The rod carries the push of an air cylinder's piston out to a tool. Lengths are from the shoulder behind its outer thread.

- Tool end: M10 x 1.25 male, 22 mm long, with a nut against the shoulder.
- It slides 90 mm in a 12 mm dry-lined bush and a lip seal. The seal's free lips close to 11.46 mm.
- Piston end: the floor of an 11.98 mm bored seat, 121.6 mm behind the shoulder. An O-ring 11.5 x 1.5 lies in the seat. An M6 screw enters 11 mm along the axis at 10 N m.
- The rod must be held against turning while that screw is tightened.
- Loads: 804 N along it, and up to 2.2 kN for a moment at each end stop; 49 N across the tip, with the bush's middle 130 mm behind the tip at full stroke.
- Workshop air, some damp, -20 to 80 °C. 5,000 a year.

Part of the rod is always outside in damp air, so I use stainless 303, which also turns and threads freely. Both ends are worked in a collet and the running face is ground to 11.96 mm, 0.04 mm under the bush.

The side load bends it with 49 × 130 = 6.4 N m at the bush, where the tapped hole reaches at full stroke. That is about 40 MPa, and a stop adds 2200 N / 84 mm² = 26 MPa, so stiffness and fit matter more here than strength.

Spanner flats, 10 mm across and 5 mm long, hold it while the piston screw is tightened. They are cut in an 11.2 mm neck, which passes through the seal's 11.46 mm lips without touching; flats on the full diameter would drag sharp edges across them. A 1.5 mm taper behind the neck then opens the lips.

The far end has a 20° lead-in for the O-ring and an M6 thread 13 mm deep, 2 mm more than the screw needs. Overall length is 143.6 mm.

The part in build123d (millimetres):

```python
"""Piston rod. The tip lies on z = 0."""

import math
from build123d import *

STROKE = 90
CAP_T = 14.5
BREAK = 0.3  # broken edges and small lead-ins
LEAD_ANGLE = 20
SPIGOT_L = 3.2
DRILL_POINT = 140
PAD_T = 4.2
PAD_ROOM = 1.2  # between the piston's rim and a spigot as the pad lands
SEAT_DEPTH = 5.2
FRONT_FLOOR = CAP_T + SPIGOT_L + PAD_ROOM - PAD_T
BUSH_ID = 12
MOUNT_D = 6
MOUNT_CORE = 5.1
ROD_D = BUSH_ID - 0.04  # running fit in the bush
ROD_OUT = 7.5  # shoulder before the cap, rod in
STUD_D = 10
STUD_L = 22
STUD_RELIEF_D, STUD_RELIEF_W = 8.2, 1.5
STUD_CHAMFER = 1
FLATS_AF, FLATS_L = 10, 5
NECK_D = 11.2  # the flats are cut in a neck that passes through the rod seal's free lips without touching them
ROD_LEAD = 1.5  # lead-ins: behind the flats for the rod seal, and at the far end for the piston's O-ring
ROD_TAP_L, ROD_DRILL_L = 13, 16  # M6 for the piston screw
PISTON_X = FRONT_FLOOR + PAD_T + STROKE
TIP_X = -ROD_OUT - STUD_L
ROD_L = PISTON_X + SEAT_DEPTH - TIP_X
LEAD_SLOPE = math.tan(math.radians(LEAD_ANGLE))
UP, DOWN = (Align.CENTER, Align.CENTER, Align.MIN), (Align.CENTER, Align.CENTER, Align.MAX)


def half_section(*points):
    """A sketch of (radius, z) points, to revolve about z."""
    with BuildSketch(Plane.XZ) as sketch:
        Polygon(*points, align=None)
    return sketch.sketch


def drilled_hole(d, depth):
    """A hole drilled from z = 0 toward -z, with the drill's point."""
    point = d / 2 / math.tan(math.radians(DRILL_POINT / 2))
    with BuildPart() as hole:
        revolve(half_section((0, 0), (d / 2, 0), (d / 2, -depth), (0, -depth - point)), Axis.Z)
    return hole.part


def countersinks(d, at):
    """Countersinks for holes of diameter d that run toward -z from each of the places at."""
    with BuildPart() as cone:
        Cone(d / 2 - BREAK, d / 2 + BREAK, 2 * BREAK, align=DOWN)
    return [place * cone.part for place in at]


r, stud, neck = ROD_D / 2, STUD_D / 2, NECK_D / 2
core, sinks = drilled_hole(MOUNT_CORE, ROD_DRILL_L), countersinks(MOUNT_D, [Pos(0, 0, ROD_L)])
with BuildPart() as rod:
    revolve(half_section((0, 0), (stud - STUD_CHAMFER, 0), (stud, STUD_CHAMFER), (stud, STUD_L - STUD_RELIEF_W), (STUD_RELIEF_D / 2, STUD_L - STUD_RELIEF_W), (STUD_RELIEF_D / 2, STUD_L),
                         (neck, STUD_L), (neck, STUD_L + FLATS_L), (r, STUD_L + FLATS_L + ROD_LEAD),
                         (r, ROD_L - ROD_LEAD), (r - ROD_LEAD * LEAD_SLOPE, ROD_L), (0, ROD_L)), Axis.Z)
    with Locations((0, FLATS_AF / 2 + 1, STUD_L), (0, -FLATS_AF / 2 - 1, STUD_L)):
        Box(ROD_D, 2, FLATS_L, align=UP, mode=Mode.SUBTRACT)
    with Locations((0, 0, ROD_L)):
        add(core, mode=Mode.SUBTRACT)
        Cylinder(MOUNT_D / 2, ROD_TAP_L, align=DOWN, mode=Mode.SUBTRACT)
    add(sinks, mode=Mode.SUBTRACT)

result = rod.part
```
